- Takes a motor's torque into the gear stage of a robot's wrist. Distances run from the front face of the first bearing; "front" is toward the gears.
- Mates with a spur wheel: module 2, 50 teeth, centre distance 78 mm, from 28 to 46 mm in front.
- A second wheel, Ø104 and on the same axis as the first, turns from 4 to 22 mm in front. It must not be touched.
- Two ball bearings 20 × 52 × 15 stand behind the datum, with their outer faces 85 mm apart. A Ø20 shaft seal runs between them.
- A splined hub with a keyed 20 mm bore sits from 92 to 124 mm behind.
- Torque 65 Nm at most, speed 2940 rpm, in oil at the teeth.
- 400 a year.

Centre distance and wheel fix 28 teeth. The pinion overhangs its bearings, so gear and shaft are one piece.

- The teeth are 20 mm long, 1 mm more than the wheel on each side, and end 5 mm before the second wheel.
- Behind them the shaft drops to Ø27, which clears that wheel by 12.5 mm and lets the hob run out.
- 65 Nm gives 2.3 kN at the teeth, about 180 MPa at their roots. The wheel has more teeth and turns slower, so the pinion wears first: 16MnCr5 is hobbed, case-hardened and ground.
- At the middle of the first bearing, bending in the Ø20 shaft is about 140 MPa.
- The Ø27 part is the shoulder for that bearing. A circlip groove 85 mm behind it holds the second.
- The corner between Ø27 and Ø20 has a fillet of 0.8 mm. Bending there is about 116 MPa and reverses with each turn; a sharp corner about triples it, to 350 MPa, and can start a crack. The fillet keeps it to about double, 240 MPa, under the 300 or so that the steel's core bears, and stays clear of the bearing's own 1.1 mm corner.
- The end has a 6 mm keyseat, 25 mm long, for the hub.

The part in FreeCAD (millimetres):

```python
"""A4 pinion. It lies along z, with its teeth toward -z; the brief's datum, the front face of the first bearing, is at z = 580."""

import math
import FreeCAD as App
import Part
from FreeCAD import Vector

BEARING_PRESS = 0.01
Z = Vector(0, 0, 1)


def polar(r, angle, about=(0, 0)):
    return (about[0] + r * math.cos(math.radians(angle)), about[1] + r * math.sin(math.radians(angle)))


# A parallel key's shaft, its section, and the depth of its seat in the shaft.
KEY = {20: (20, 6, 6, 3.5), 32: (32, 10, 8, 5), 38: (38, 10, 8, 5)}  # DIN 6885-1
CIRCLIP = {20: (19, 1.2), 25: (23.9, 1.2), 35: (33, 1.5), 63: (60, 2)}  # DIN 471 groove and thickness


def seat_for(d):
    """The k5 seat of an inner ring, or a k6 shaft end for an H7 hub."""
    return d + BEARING_PRESS


NECK_WALL = 584
MODULE = 2
PINION_TEETH = 28
GEAR_WIDTH = 18
BACKLASH = 0.12
GEAR_Y = {"A4": 534, "A6": 558}
YOKE_KEY = 25
PINION_SLEEVE, PINION_COLLAR = (63, 85), (70, 4)  # steel sleeves that hold each pinion's two bearings 70 apart: diameter and length
PINION_SEAT = NECK_WALL - PINION_COLLAR[1]
SEAT_FILLET = 0.8  # where the first bearing's seat meets its shoulder; the bearing's own corner is 1.1
YOKE_Y = 672
FRONT_HUB = 32


def keyseat(key, middle, length):
    """The round-ended cutter of a key's seat, on the +x side of the shaft."""
    shaft_diameter, width, height, depth = key
    floor = shaft_diameter / 2 - depth
    r = width / 2
    low, high = middle - (length - width) / 2, middle + (length - width) / 2
    a, b = Vector(floor, r, low), Vector(floor, r, high)
    c, d = Vector(floor, -r, high), Vector(floor, -r, low)
    outline = Part.Wire([
        Part.LineSegment(a, b).toShape(),
        Part.Arc(b, Vector(floor, 0, high + r), c).toShape(),
        Part.LineSegment(c, d).toShape(),
        Part.Arc(d, Vector(floor, 0, low - r), a).toShape(),
    ])
    return Part.Face(outline).extrude(Vector(shaft_diameter / 2 + 1 - floor, 0, 0))


def tooth_gap(module, r, z):
    """An involute gap at 20 degrees, on +x of the pitch circle r, drawn at height z."""
    slant = math.radians(20)

    def involute(a):
        return math.tan(a) - a

    def half(q):
        return math.degrees((math.pi * module / 2 + BACKLASH) / (2 * r) - involute(slant) + involute(math.acos(min(1, r * math.cos(slant) / q))))

    def spline(points):
        curve = Part.BSplineCurve()
        curve.interpolate(points)
        return curve.toShape()

    radii = [r - module + 2.2 * module * k / 4 for k in range(5)]
    up, down = ([Vector(*polar(q, s * half(q)), z) for q in radii] for s in (1, -1))
    root_up, root_down = (Vector(*polar(r - 1.25 * module, s * 0.7 * half(radii[0])), z) for s in (1, -1))
    return Part.Wire([
        Part.LineSegment(root_up, root_down).toShape(),
        Part.LineSegment(root_down, down[0]).toShape(),
        spline(down),
        Part.LineSegment(down[-1], up[-1]).toShape(),
        spline(up),
        Part.LineSegment(up[0], root_up).toShape(),
    ])


def tooth_gaps(teeth, low, high):
    """As the hob leaves them; a tooth stands on +x."""
    gap = Part.Face(tooth_gap(MODULE, MODULE * teeth / 2, low)).extrude(Vector(0, 0, high - low))
    return [gap.rotated(Vector(), Z, 360 * (k + 0.5) / teeth) for k in range(teeth)]


YOKE_END = YOKE_Y + FRONT_HUB - 0.2
PINION_CLIP = PINION_SEAT + PINION_SLEEVE[1]


def pinion_profile(axis, lead=0.5):
    """Half the shaft's section, with chamfered ends, the circlip groove and the seat's fillet."""
    low = GEAR_Y[axis] - 1
    gear_end = low + GEAR_WIDTH + 2
    tip = MODULE * (PINION_TEETH + 2) / 2
    seat = seat_for(20) / 2
    root, width = CIRCLIP[20][0] / 2, CIRCLIP[20][1] + 0.1

    fillet_start = Vector(seat + SEAT_FILLET, 0, PINION_SEAT)
    fillet_end = Vector(seat, 0, PINION_SEAT + SEAT_FILLET)
    inset = SEAT_FILLET * (1 - math.sqrt(0.5))
    fillet_middle = Vector(seat + inset, 0, PINION_SEAT + inset)

    gear = Part.makePolygon([
        Vector(0, 0, low),
        Vector(tip - lead, 0, low),
        Vector(tip, 0, low + lead),
        Vector(tip, 0, gear_end),
        Vector(27 / 2, 0, gear_end),
        Vector(27 / 2, 0, PINION_SEAT),
        fillet_start,
    ])
    fillet = Part.Arc(fillet_start, fillet_middle, fillet_end).toShape()
    journal = Part.makePolygon([
        fillet_end,
        Vector(seat, 0, PINION_CLIP),
        Vector(root, 0, PINION_CLIP),
        Vector(root, 0, PINION_CLIP + width),
        Vector(seat, 0, PINION_CLIP + width),
        Vector(seat, 0, YOKE_END - lead),
        Vector(seat - lead, 0, YOKE_END),
        Vector(0, 0, YOKE_END),
        Vector(0, 0, low),
    ])
    return Part.Face(Part.Wire([*gear.Edges, fillet, *journal.Edges]))


axis = "A4"

shaft = pinion_profile(axis).revolve(Vector(), Z, 360)
shaft = shaft.cut(tooth_gaps(PINION_TEETH, GEAR_Y[axis] - 1, GEAR_Y[axis] + GEAR_WIDTH + 1))
shaft = shaft.cut(keyseat(KEY[20], YOKE_Y + 15, YOKE_KEY))

result = shaft.removeSplitter()
Part.show(result)
```
